Five plug-in breakers in a DC power shelf share one earthed return conductor. Datum: first breaker's centre, rear face, conductor's underside. Breakers sit at x 0, 20.4, 40.8, 61.2 (63 A each) and 92.2 (125 A). Their jaws grip 3 mm fingers about 4 mm inside, in chambers 17 deep and 17 wide, 27 at the last. A guide with slots 15 and 25 wide fills y 0 to 8. The supply terminal, M6, 112 A, has its top at x −44.4, y 175, z −14. An M4 insulator at x 30.6, y 54 and an M6 earthing post at x 30.6, y 112 support the conductor at z 0. A live bar runs below at x −7 to 19, y 12 to 221, its top at z −11. A shunt occupies x above 46.6 from y 44 to 124. The cover is at z 11.6. Yearly: 3,000.

One piece of 3 mm copper can be fingers, collector and feeder together, with no joint between breakers and terminal. It is laser-cut, bent and tinned.

Five fingers, 14 wide and 24 for the battery, reach 14 mm into the jaws, with 1.5 mm chamfers as lead-in. A load finger carries 63 / 42 = 1.5 A/mm². They spring from a spine 26 wide behind the guide. An arm of the same width runs back over both supports, 8 mm to the left of the shunt.

At y 175 the arm turns left and crosses the live bar 11 mm above it. Only beyond that bar's edge does it step down 14 mm, at 45° with 4 mm inside radii, to lie flat on the terminal. The narrowest sections of the arm are at its 6.6 mm holes: 19.4 × 3 = 58.2 mm², or 2.1 A/mm² even at 125 A. Bolt heads above it still clear the cover.

CAD program (OpenSCAD, mm):

```openscad
// Return bar. The brief's datum is at x 110.4, y 110, z 0 here.

$fn = 96;
eps = 0.01;

// clearance holes
CLEAR_4 = 4.5;
CLEAR_6 = 6.6;

LOAD_X = [for (i = [0:3]) 110.4 + 20.4 * i];
BATTERY_X = 202.6;
POLES = concat([for (x = LOAD_X) [x, 14]], [[BATTERY_X, 24]]);  // middle, width of its fingers
BAR_T = 3;
BAR_W = 26;
BAR_R = 4;
LOW_BAR = 17;
HIGH_BAR = 31;
FINGER_Y = 96;
SPINE_Y = 135;
ARM_Y = 285;
BOLT_Y = [164, 224];
RETURN_X = 136;
BUS_TERMINAL = [66, ARM_Y];  // return; its bolt is free from above
HIGH_POST = [141, BOLT_Y[0]];  // an insulator
EARTHING_POST = [141, 222];  // a brass post of M6 that earths the positive return

FINGER_CHAMFER = 1.5;
drop = HIGH_BAR - LOW_BAR;

module patch(x0, x1, y0, y1) {
    translate([x0, y0]) square([x1 - x0, y1 - y0]);
}

module finger(w) {
    c = FINGER_CHAMFER;
    polygon([
        [-w / 2, SPINE_Y],
        [-w / 2, FINGER_Y + c],
        [-w / 2 + c, FINGER_Y],
        [w / 2 - c, FINGER_Y],
        [w / 2, FINGER_Y + c],
        [w / 2, SPINE_Y]
    ]);
}

// A spine with a pointed finger for each breaker.
module comb(poles) {
    first = poles[0];
    last = poles[len(poles) - 1];
    patch(first[0] - first[1] / 2, last[0] + last[1] / 2, SPINE_Y - BAR_W / 2, SPINE_Y + BAR_W / 2);
    for (p = poles)
        translate([p[0], 0]) finger(p[1]);
}

// A straight length of bar that reaches half its width past two points.
module run(start, end) {
    patch(
        min(start[0], end[0]) - BAR_W / 2, max(start[0], end[0]) + BAR_W / 2,
        min(start[1], end[1]) - BAR_W / 2, max(start[1], end[1]) + BAR_W / 2
    );
}

function arc(centre, r, from, to, steps = 12) =
    [for (i = [0:steps]) let (a = from + (to - from) * i / steps) centre + r * [cos(a), sin(a)]];

// steps down at 45 degrees to its terminal
module step() {
    x = BUS_TERMINAL[0];
    high = x + 16 + drop;  // middles of the two bends
    low = x + 16;
    setback = (BAR_R + BAR_T / 2) * tan(45 / 2);
    high_centre = [high + setback, -BAR_R];
    low_centre = [low - setback, BAR_T - drop + BAR_R];

    translate([0, ARM_Y, 0])
        rotate([90, 0, 0])
            linear_extrude(BAR_W, center = true)
                polygon(concat(
                    [[RETURN_X, BAR_T]],
                    arc(high_centre, BAR_R + BAR_T, 90, 135),
                    arc(low_centre, BAR_R, -45, -90),
                    [[x - BAR_W / 2, BAR_T - drop], [x - BAR_W / 2, -drop]],
                    arc(low_centre, BAR_R + BAR_T, -90, -45),
                    arc(high_centre, BAR_R, 135, 90),
                    [[RETURN_X, 0]]
                ));
}

module hole(at, d) {
    translate([at[0], at[1], -drop - eps])
        cylinder(d = d, h = drop + BAR_T + 2 * eps);
}

difference() {
    union() {
        linear_extrude(BAR_T) {
            comb(POLES);
            run([RETURN_X, SPINE_Y], [RETURN_X, ARM_Y]);
        }
        step();
    }
    hole(HIGH_POST, CLEAR_4);
    for (at = [EARTHING_POST, BUS_TERMINAL])
        hole(at, CLEAR_6);
}
```
